When a small research aircraft is in the wind tunnel its two propeller motors are left off, and each bare motor mount needs a smooth nose. The mount ends in a spigot 13 mm in diameter and 2 mm long, standing on a flat shoulder 15 mm in diameter; the nose meets 10 m/s of dry air head on, about 61 Pa over 177 mm² or 0.01 N, and must come off by hand when the motors go on. Four are needed a year.

With only 0.01 N on it, the nose needs a smooth outside and a snug seat, not strength. PLA from a filament printer is cheap for four pieces and needs no tool.

The outside is half an ellipse, 15 mm across at the rim and 9.5 mm long, so it meets the shoulder flush. The socket is 13.3 mm wide and 2 mm deep, which leaves 0.3 mm of play on the spigot's diameter. A filament print's holes commonly come out 0.1 to 0.2 mm small, so 0.1 to 0.2 mm of that play remains; a socket of 13.1 mm would lose all of its 0.1 mm, and the nose might not go on. The wall is 0.85 mm at the rim and about 0.7 mm at the socket's inner end.

Above the socket the hollow closes as a cone, 1.5 mm short of the tip. Its sides rise at about 42° from the bed, so the piece prints standing on its rim without support inside. There is no catch or screw: adhesive tape holds it and peels off.

The model, in OpenSCAD:

```openscad
// Fairing.

$fn = 96;

FAIRING_D = 15;
FAIRING_L = 9.5;
MOUNT_D = 13;
MOUNT_SPIGOT = 2;
FILAMENT_GAP = 0.3;  // play on the spigot's diameter, since printed holes come out small

eps = 0.01;

module fairing() {
    mount_r = (MOUNT_D + FILAMENT_GAP) / 2;

    rotate_extrude()
        difference() {
            intersection() {
                scale([FAIRING_D / 2, FAIRING_L]) circle(r = 1);
                square([FAIRING_D, FAIRING_L]);
            }
            polygon([
                [-eps, -eps],
                [mount_r, -eps],
                [mount_r, MOUNT_SPIGOT],
                [0, FAIRING_L - 1.5],
                [-eps, FAIRING_L - 1.5]
            ]);
        }
}

fairing();
```
